A control box door of 2 mm sheet has a raised chin under its buttons, and at each end of the chin a three-cornered gap stays open to dust and fingers. In mm out from and up from the door's lower edge, the chin's outer face runs from (37, 95) to a bend at (39.7, 43), with an outer radius of 4, and back to (0, 0); the door beside it runs straight from (38, 75) to (0, 0). A slit 2.4 mm wide separates the two, up to 95 mm. The closing piece carries no load, and 800 are needed a year.

The gap is flat and lies in one plane, so a flat piece closes it. I use 2 mm DC01, the gauge of the door: it drops into the 2.4 mm slit with 0.4 mm to spare and welds without burning through thinner metal.

Its outer edge follows the chin exactly, including the 4 mm radius at the bend, so the weld can be ground to a smooth corner. At the top it runs up to 94.5 mm, past the point where chin and door become one surface, because the slit goes on to 95 mm. A piece that ended at 90 mm would leave a hole 2.4 mm wide and 5 mm high above it, open to dust. The weld closes the last 0.5 mm.

The inner edge is free. I set it behind the neighbouring sheet, from (−1, 12) to (32, 94.5), so that the piece reaches at least 3 mm past the door's inner face there and still fills the slit if the folds stray a little. The 0.4 mm left beside the door's edge is closed by a weld along the slope and on up to the slit's end.

Laser cutting suits a small outline with one radius and no holes. The piece has no bend, so the same blank serves both ends.

The part in build123d (millimetres):

```python
"""Chin gusset. It closes the side of the door's chin. The door's lower edge lies at x = -1337, y = 1465; out is -x and up is +y."""

from build123d import *

SHELF_Z = 855
FOOT = 12
LOWER_POST = ((-1298, SHELF_Z + FOOT), (-1262, 1465))
BOX_FLOOR = LOWER_POST[1][1]
BOX_ROOF = 1910
THIN = 2
LID_PATH = [(-1326, BOX_ROOF), (-1356, 1894), (-1375, 1540), (-1337, BOX_FLOOR)]  # the control box's door
CHIN_Z = 1508


def area(points):
    return sum(a[0] * b[1] - b[0] * a[1] for a, b in zip(points, points[1:] + points[:1])) / 2


def profile(points, plane=Plane.XY):
    """A polygon; a third number rounds that corner."""
    points = list(points) if area(list(points)) > 0 else list(points)[::-1]
    with BuildSketch(plane) as sketch:
        Polygon(*[p[:2] for p in points], align=None)
        for u, v, *radius in points:
            if radius and radius[0]:
                fillet(sketch.vertices().sort_by_distance((u, v, 0))[0], radius[0])
    return sketch.sketch


def lid_x(z):
    (x0, z0), (x1, z1) = LID_PATH[1:3]
    return x0 + (x1 - x0) * (z - z0) / (z1 - z0)


(x, z), top = LID_PATH[3], 1559.5  # 0.5 below the slit's end
with BuildPart() as gusset:
    extrude(profile([(lid_x(top), top), (lid_x(CHIN_Z), CHIN_Z, 2 * THIN), (x, z), (x + 1, z + 12), (lid_x(top) + 5, top)]), THIN)

result = gusset.part
```
